This is the door leaf for a wafer slit, 236.4 wide and 46.4 high with R4 corners and a 0.5 chamfer, in the outer wall of an etch chamber. Heights are from the slit's middle.

The leaf rises to two stop rollers, which meet its top edge at height 35, 50 to 60 either side of centre. Then it moves 3.2 square to the wall and seals. Two cams, 14 wide, push it from behind at ±105 from centre; each is held by M4 screws at heights -29 and 17. A spring lug takes two more M4 at ±5.5, height 17.

Sensor heads limit the width to 350. The beam that drives the cams stands 23 from the wall, and the 3.2 of travel must fit in there too. Vacuum pulls on it with about 1.4 kN, and the cams add up to 4.7 kN. One side sees fluorine plasma, the other room air. The seal must be replaceable. 30 a year.

The leaf has to stay flat, seal, and give the rollers a straight edge. I mill it from 6061, 320 x 70 x 18, and hard anodise it. Seal face and groove come from one set-up.

The seal is a 3.5 mm FKM cord on a rounded path of 250 x 57. Its groove is 2.6 deep, so the cord is squeezed by 26% when the leaf meets the wall metal to metal; more cam force can't crush it. The groove stands upright, so the cord is bonded in. Between the slit's chamfer and the groove there is a land of 4 at the ends, 2.5 above and below, and 1.5 at the corners.

The top edge lies 35 above the slit's middle, where the rollers stop it. They roll along it during the last 3.2, so the seal never rubs.

All M4 threads are 10 deep from behind. That leaves 5.4 to the groove's floor, and no leak path.

The model, in OpenSCAD:

```openscad
// Gate.

$fn = 96;
eps = 0.01;

function spaced(count, pitch) = [for (k = [0 : count - 1]) (k - (count - 1) / 2) * pitch];

TAP_SIZE = 4;
TAP_DEPTH = 10;
SEAL_GROOVE = [4.6, 2.6];  // 3.5 cord: width, depth
GATE_W = 320;
GATE_H = 70;
GATE_T = 18;
GATE_R = 8;
GATE_SEAL = [250, 57, 14];  // length, width, corner radius
CAM_Y = 105;
CAM_SCREWS = [6, 52];
SPRING_LUG_SCREWS = spaced(2, 11);
GATE_SCREWS = concat(
    [for (y = [-CAM_Y, CAM_Y], z = CAM_SCREWS) [y, z]],
    [for (y = SPRING_LUG_SCREWS) [y, CAM_SCREWS[1]]]
);

module rounded_rectangle(length, width, r) {
    offset(r = r)
        square([length - 2 * r, width - 2 * r], center = true);
}

// Tapped holes, drawn at the thread's major diameter.
module tap(points, size, depth) {
    for (p = points)
        translate([p[0], p[1], -eps])
            cylinder(d = size, h = depth + eps);
}

module track_groove(length, width, r, groove) {
    wide = groove[0];
    depth = groove[1];
    translate([0, 0, -depth])
        linear_extrude(depth + eps)
            difference() {
                rounded_rectangle(length + wide, width + wide, r + wide / 2);
                rounded_rectangle(length - wide, width - wide, r - wide / 2);
            }
}

// Drawn flat, with its thickness along z, then stood upright.
// Heights start at the leaf's lower edge, which lies 35 below the slit's middle when the leaf is shut.
module gate() {
    rotate([90, 0, 90])
        difference() {
            translate([0, GATE_H / 2, 0])
                linear_extrude(GATE_T)
                    rounded_rectangle(GATE_W, GATE_H, GATE_R);
            translate([0, GATE_H / 2, GATE_T])
                track_groove(GATE_SEAL[0], GATE_SEAL[1], GATE_SEAL[2], SEAL_GROOVE);
            tap(GATE_SCREWS, TAP_SIZE, TAP_DEPTH);
        }
}

gate();
```
